The fork carries a drone's folding arm. Datum in mm: hinge axis upright through x = y = 0, x outward along the arm, z from the arm's axis.

- Fixed tube: 49.7 outside, on the x axis, ending at x = -147. Cables run from it through the hinge.
- Two hinge pins: 20 diameter, one from above and one from below, with heads 25 x 2. The middle stays free for cables.
- Arm root: 61 high over its bushes, which are centred at z = ±25. Its tail reaches x = -118 and lies between y = -25.8 and 24. The arm folds 138° toward +y, and the tail swings out toward -y.
- Lock lever: on a 6 mm upright pin at (-132, -42). With its spring it fills z = -30.4 to 29. It pushes the tail toward +y, against a stop that must be adjustable.

Loads: 744 N upward at x = 510, and 24 N m about the hinge. Outdoors. 40,000 a year.

Lift bends the hinge with 744 x 0.51 = 379 N m. Across bushes 50 mm apart that is 7.6 kN on each pin, so the cheeks are deep: 100 mm overall, with a 30 mm boss round each pin and a rib along the centre line. Between ribs the cheek is about 6 mm thick, which suits a die casting in A380.

The pins' seats are reamed in line after casting, because two separate pins must share one axis. Each head sits in a recess, and beside it is an M6 hole whose flanged screw overlaps the head and keeps the pin in.

A wall on the +y side backs the tail. Two tapped holes in it take set screws as the adjustable stop; the -y side stays open for the swing. The tube's socket is 60 mm deep, bored to 50 mm for a glue gap, with two rivet holes at its sides, where bending stress is least. I estimate 130 MPa at full lift against a yield of 160, so it needs a load test.

The model, in FreeCAD:

```python
"""Hinge fork."""

import math
import FreeCAD as App
import Part
from FreeCAD import Vector

TUBE_D = 50
SOCKET_D = 58
RIVET_HOLE = 4.9
LEAD_IN = 0.5
TRUNNION_D = 20
CHEEK_IN, CHEEK_FLOOR, CHEEK_OUT = 30.4, 36.8, 50
FORK_SOCKET = (-207, -147)
FORK_BACK = -140
LOCK_AT = (-132, -42)
LOCK_PIN = 6
CHEEK_R = 24
TAIL_WALL = (25, 32)
FORK_RIVET = -170


def tan(angle):
    return math.tan(math.radians(angle))


def rect(x0, x1, y0, y1, r=0):
    return [(x0, y0, r), (x1, y0, r), (x1, y1, r), (x0, y1, r)]


def outline(corners, z, inset=0):
    """A closed wire at height z through counterclockwise corners (x, y, radius), moved inward by inset."""
    points = [Vector(x, y, z) for x, y, r in corners]
    turns = []
    for k, corner in enumerate(corners):
        before = (points[k] - points[k - 1]).normalize()
        after = (points[(k + 1) % len(points)] - points[k]).normalize()
        bend = math.atan2(before.cross(after).z, before.dot(after))
        left = Vector(0, 0, 1).cross(before + after).normalize()
        p = points[k] + left * (inset / math.cos(bend / 2))
        if not corner[2]:
            turns.append((p,))
            continue
        r = max(corner[2] - inset * math.copysign(1, bend), 0.2)
        reach = r * abs(math.tan(bend / 2))
        middle = p + left * math.copysign(r / math.cos(bend / 2) - r, bend)
        turns.append((p - before * reach, middle, p + after * reach))
    edges = []
    for turn, following in zip(turns, turns[1:] + turns[:1]):
        if len(turn) == 3:
            edges.append(Part.Arc(*turn).toShape())
        if (following[0] - turn[-1]).Length > 1e-6:
            edges.append(Part.LineSegment(turn[-1], following[0]).toShape())
    return Part.Wire(edges)


def pad(corners, z0, z1, draft, inset=0):
    """A solid on an outline from z0 to z1; it narrows by the draft on the way."""
    start = outline(corners, z0, inset)
    end = outline(corners, z1, inset + abs(z1 - z0) * tan(draft))
    return Part.makeLoft([start, end], True, True)


def turned(profile, at, way):
    """Revolves a profile of (radius, z) corners about the axis through at that points that way."""
    points = [Vector(r, 0, z) for r, z in profile]
    face = Part.Face(Part.makePolygon(points + points[:1]))
    z_axis = Vector(0, 0, 1)
    solid = face.revolve(Vector(0, 0, 0), z_axis, 360)
    turn = App.Rotation(z_axis, Vector(way)) * App.Rotation(z_axis, 37)
    return solid.transformed(App.Placement(Vector(at), turn).toMatrix())


def boss(d, start, end, draft):
    """A round boss, or hole, d across at start and narrowing by the draft toward end."""
    way = Vector(end) - Vector(start)
    return Part.makeCone(d / 2, d / 2 - way.Length * tan(draft), way.Length, Vector(start), way)


PITCH = {3: 0.5, 4: 0.7, 5: 0.8, 6: 1, 8: 1.25, 10: 1.5}


def drill_size(d, kind):
    return round({"tap": d - PITCH.get(d, 0) + 0.01, "ream": d - (0.2 if d <= 13 else 0.5)}.get(kind, d), 1)


def hole(at, along, d, depth, kind="drill", thread=0, chamfer=0):
    """A machined hole, with the drill's point: "drill", "ream", or "tap" with its length of thread at the major diameter."""
    r, core = d / 2, drill_size(d, kind) / 2
    full = {"tap": thread, "ream": depth - 1}.get(kind)
    wall = [(r, 0), (r, full), (core, full), (core, depth)] if full else [(r, 0), (r, depth)]
    if chamfer:
        wall[:1] = [(r + chamfer, 0), (r, chamfer)]
    return turned([(0, 0), *wall, (0, depth + core / tan(59))], at, along)


PIN_HEAD, PIN_SEAT, KEEPER_X = 25, CHEEK_OUT - 2, -17.2
TAKE_UP_X = -104
TAKE_UP_Z = 26
TAKE_UP_Y = TAIL_WALL[1] - TAKE_UP_Z * tan(1.5)
MOUTH, SOCKET_FLOOR = FORK_SOCKET
SOCKET_R = SOCKET_D / 2 - 0.5
FORK_HOLES = [
    hole((MOUTH, 0, 0), (1, 0, 0), TUBE_D, SOCKET_FLOOR - MOUTH, chamfer=LEAD_IN),
    *(hole((FORK_RIVET, s * SOCKET_R, 0), (0, -s, 0), RIVET_HOLE, 7) for s in (1, -1)),
    hole((0, 0, PIN_SEAT), (0, 0, -1), TRUNNION_D, 2 * PIN_SEAT + 3, "ream", chamfer=LEAD_IN),
    *(hole((*LOCK_AT, s * 40), (0, 0, -s), LOCK_PIN - 0.03, 13, "ream") for s in (1, -1)),
    *(hole((KEEPER_X, 0, s * CHEEK_OUT), (0, 0, -s), 6, 25, "tap", 23) for s in (1, -1)),
    *(hole((TAKE_UP_X, TAKE_UP_Y, s * TAKE_UP_Z), (0, -1, -s * tan(1.5)), 6, 11, "tap", 9) for s in (1, -1)),
]


def fork_gap(reach=55):
    """The room between the cheeks; a wall stays beside the tail, and runs out into the cheeks in two haunches."""
    mouth = [(40, CHEEK_IN, 1), (-88, CHEEK_IN, 22), (-88, -CHEEK_IN, 22), (40, -CHEEK_IN, 1)]
    # outlines in x and z, depth toward -y
    return [pad(corners, start, reach, -0.8).rotated(Vector(0, 0, 0), Vector(1, 0, 0), 90) for corners, start in (
        (mouth, -34),
        (rect(FORK_BACK + 0.5, -55, -CHEEK_IN, CHEEK_IN, 2), -TAIL_WALL[0]),
        (rect(-160, -130, -CHEEK_IN - 0.2, CHEEK_IN + 0.2, 1), 31))]


plan = [(CHEEK_R, -CHEEK_R, 23), (CHEEK_R, CHEEK_R, 23), (-34, CHEEK_R, 30), (-62, TAIL_WALL[1], 30),
        (-146.8, TAIL_WALL[1], 6), (-146.8, -52, 10), (-122, -52, 10), (-98, -34, 20)]

# drafted both ways from the parting plane
fork = pad(plan, 0, CHEEK_OUT, 1.5).fuse(pad(plan, 0, -CHEEK_OUT, 1.5)).removeSplitter()
tail = turned([(0, FORK_BACK), (31.5, FORK_BACK), (31.5, -150), (SOCKET_R, -163), (SOCKET_R, MOUTH), (0, MOUTH)],
              (0, 0, 0), (1, 0, 0))
fork = fork.fuse(tail).removeSplitter()

for side in (1, -1):
    floor = side * (CHEEK_FLOOR - 1)
    top = side * CHEEK_OUT
    fork = fork.cut(pad(plan, top, side * CHEEK_FLOOR, 3, inset=5.8))
    # the seam of the lock boss lies in the outer wall
    lock_boss = boss(15, (*LOCK_AT, floor), (*LOCK_AT, side * 40), 4).rotated(Vector(*LOCK_AT, 0), Vector(0, 0, side), -90)
    for solid in (
        boss(30.4, (0, 0, floor), (0, 0, top), 3),
        pad(rect(-143, 20, -3.3, 3.3), floor, top, 4),
        boss(13, (KEEPER_X, 0, floor), (KEEPER_X, 0, top), 4),
        lock_boss,
    ):
        fork = fork.fuse(solid).removeSplitter()
    fork = fork.cut(boss(TRUNNION_D - 2, (0, 0, side * 29), (0, 0, top), -2))
    fork = fork.cut(boss(PIN_HEAD + 0.4, (0, 0, side * PIN_SEAT), (0, 0, top), -3))
    fork = fork.cut(boss(3.2, (KEEPER_X, 0, side * 29), (KEEPER_X, 0, top), -1.8))

for gap in fork_gap():
    fork = fork.cut(gap)

# the cored bore of the tube socket, and the cable way on from its floor
fork = fork.cut(boss(TUBE_D - 0.6, (MOUTH, 0, 0), (SOCKET_FLOOR, 0, 0), 0.7))
fork = fork.cut(boss(TUBE_D - 6, (SOCKET_FLOOR - 1, 0, 0), (FORK_BACK + 2, 0, 0), 1.5))

for tool in FORK_HOLES:
    fork = fork.cut(tool)

result = fork.removeSplitter()
Part.show(result)
```
